At the lower end of an upright motor shaft turning at 1,725 rpm, this part supplies about 680 N of the turning pull that shakes a finishing bowl. It sits on the 15.875 mm shaft below a second weight of equal size, the two sharing 32 mm of length between a shoulder and a clip, inside a cup of 71 mm radius. The user sets it with hand tools anywhere from 0 to 180°, reading 30° steps from below against the shaft's empty keyway and from the side against the second weight's edge; it mustn't slip at the motor's peak of 4.5 N m, in damp air, and 500 are made a year. The steps read from below are its lead over the pair of weights on the shaft's upper end, counted anticlockwise from above, and the keyway lies 45° from that pair's heavy side in the same sense. Those read from the side are the angle between this weight and the second one.

The pull asks for 680 / 180.6² = 0.021 kg m, or 21 kg mm. A steel half disc of 65 mm radius and 16 mm thickness has 23 kg mm, and the clamping ear and slit take off about 2. The thickness is half the shared length, and the radius leaves 6 mm to the cup.

Any angle must hold, so the weight clamps and has no key. A 2 mm slit runs from the ear through the 15.9 mm bore to a 9 mm hole, and the halves hinge on the 15.5 mm of steel left at the rim. An M8 screw at 12 N m pulls with 12 / (0.2 x 0.008) = 7.5 kN. At 0.15 friction that holds at least 2 x 0.15 x 7.5 x 7.9 = 18 N m, four times the motor's peak.

Ticks every 30° are engraved round the bore underneath, and notch the rim on top, where each can be read. The blank is plasma cut from S355 plate, faced, reamed and zinc plated.

The model, in build123d:

```python
"""Lower weight. Its lead over the upper pair sets how the load rolls and feeds."""

import functools
from build123d import *

WEIGHT_R, WEIGHT_T, WEIGHT_BORE, WEIGHT_CORNER_R, WEIGHT_ROOT_R, WEIGHT_CHAMFER = 65, 16, 15.9, 4, 7, 0.5  # two on each end, so that the bearings share the load
EAR_L, EAR_W, SLIT_W, CLAMP_X, CLAMP_SEAT_D, CLAMP_SEAT_H = 24, 48, 2, -15, 14, 1
RELIEF_X, RELIEF_D = 45, 9  # the slit runs on past the bore and ends in this hole
KEY_ANGLE = 45
TICK_L, TICK_DEPTH, WEIGHT_SETTINGS = 6, 0.8, range(0, 181, 30)
LEAD_TICKS = (13.5, [KEY_ANGLE - lead for lead in WEIGHT_SETTINGS])  # radius and angles; read at the shaft's lower keyway
FAN_TICKS = (WEIGHT_R - 1, [fan - 90 for fan in WEIGHT_SETTINGS[1:-1]])  # they notch the rim, and are read from the side at the edge of the second weight, just above
CLEAR = {4: 4.5, 8: 9, 12: 12.5, 16: 16.5}
FLIP = Rot(180, 0, 0)
EAR_IN_WEIGHT = Pos(CLAMP_X, EAR_W / 2, WEIGHT_T / 2) * Rot(-90, 0, 0)


def weight_outline():
    with BuildSketch() as plan:
        Circle(WEIGHT_R)
        split(bisect_by=Plane.YZ)
        Rectangle(EAR_L, EAR_W, align=(Align.MAX, Align.CENTER))
        fillet(plan.vertices().group_by(Axis.X)[0], WEIGHT_CORNER_R)
        tip, *roots, other_tip = plan.vertices().filter_by_position(Axis.X, -1, 1).sort_by(Axis.Y)
        fillet(roots, WEIGHT_ROOT_R)
        fillet([tip, other_tip], WEIGHT_CORNER_R)
    return plan.sketch


@functools.cache
def weight():
    """A slit half disc whose halves hinge at its rim: M8 through one ear, tapped in the other. 12 N m on the screw holds 20 N m on the shaft."""
    with BuildPart() as part:
        extrude(weight_outline(), amount=WEIGHT_T)
        Hole(WEIGHT_BORE / 2)
        chamfer(part.edges(Select.LAST).filter_by(GeomType.CIRCLE), WEIGHT_CHAMFER)
        with Locations(EAR_IN_WEIGHT):
            CounterBoreHole(CLEAR[8] / 2, CLAMP_SEAT_D / 2, CLAMP_SEAT_H, EAR_W / 2)
            Hole(4)
        with Locations((RELIEF_X, 0)):
            Hole(RELIEF_D / 2)
            Box(RELIEF_X + EAR_L, SLIT_W, WEIGHT_T, align=(Align.MAX, Align.CENTER, Align.MIN), mode=Mode.SUBTRACT)
    return part.part


def ticks(r, angles):
    """Engraved strokes that rise from z = 0."""
    with BuildPart() as part:
        with BuildSketch(), Locations(*[Rot(0, 0, angle) * Pos(r, 0, 0) for angle in angles]):
            SlotCenterToCenter(TICK_L, 2 * TICK_DEPTH)
        extrude(amount=0.9 * TICK_DEPTH, taper=45)
    return part.part


with BuildPart() as part:
    add(weight())
    add(ticks(*LEAD_TICKS), mode=Mode.SUBTRACT)
    add(Pos(0, 0, WEIGHT_T) * FLIP * ticks(*FAN_TICKS), mode=Mode.SUBTRACT)

result = part.part
```
